Four M8 cap screws of class 12.9, each tightened to about 28 kN, clamp a robot's cast aluminium arm to a steel reducer. Their heads are Ø13 and the arm's holes Ø9; the aluminium should not bear more than 200 MPa. Design what lies between heads and arm. From the joint's axis the screws stand at radius 59, at −17, 0 and +17°, and at radius 43 at 0°. The arm's milled floor is free from radius 25 to 70. There are three such groups in each arm, so 3,000 pieces a year, in an open pocket in a dry hall.

A bare head bears on π/4 × (13² − 9²) = 69 mm², so 28 kN would press the aluminium with 406 MPa, twice what it stands. A steel plate has to spread the load.

One plate serves all four screws, which is quicker to place than four washers and cannot turn. Its outline runs round circles of 9 mm radius about the holes. Each screw then has at least 190 mm² under it, or 147 MPa. The plate reaches from radius 34 to 68 and stays within the milled floor.

The thickness is 5 mm, enough for the load to spread from the head's edge to the plate's edge. C45 does not dent under the heads. The piece is flat, so it is laser cut, tumbled to take off the burr, and blackened against rust.

The part in OpenSCAD (millimetres):

```openscad
// J3 bolt plate.

$fn = 96;

CLEAR = 9;  // for an M8 screw
RV3_GROUP = [[59, -17], [59, 0], [59, 17], [43, 0]];  // radius, angle
BOLT_PLATE_THICK = 5;  // a steel plate spreads the load of each group of bolts

screw = 8;

function polar(r, angle) = [r * cos(angle), r * sin(angle)];

spots = [for (spot = RV3_GROUP) polar(spot[0], spot[1])];

module at_spots() {
    for (spot = spots)
        translate(spot)
            children();
}

linear_extrude(BOLT_PLATE_THICK)
    difference() {
        hull()
            at_spots() circle(r = screw + 1);
        at_spots() circle(d = CLEAR);
    }
```
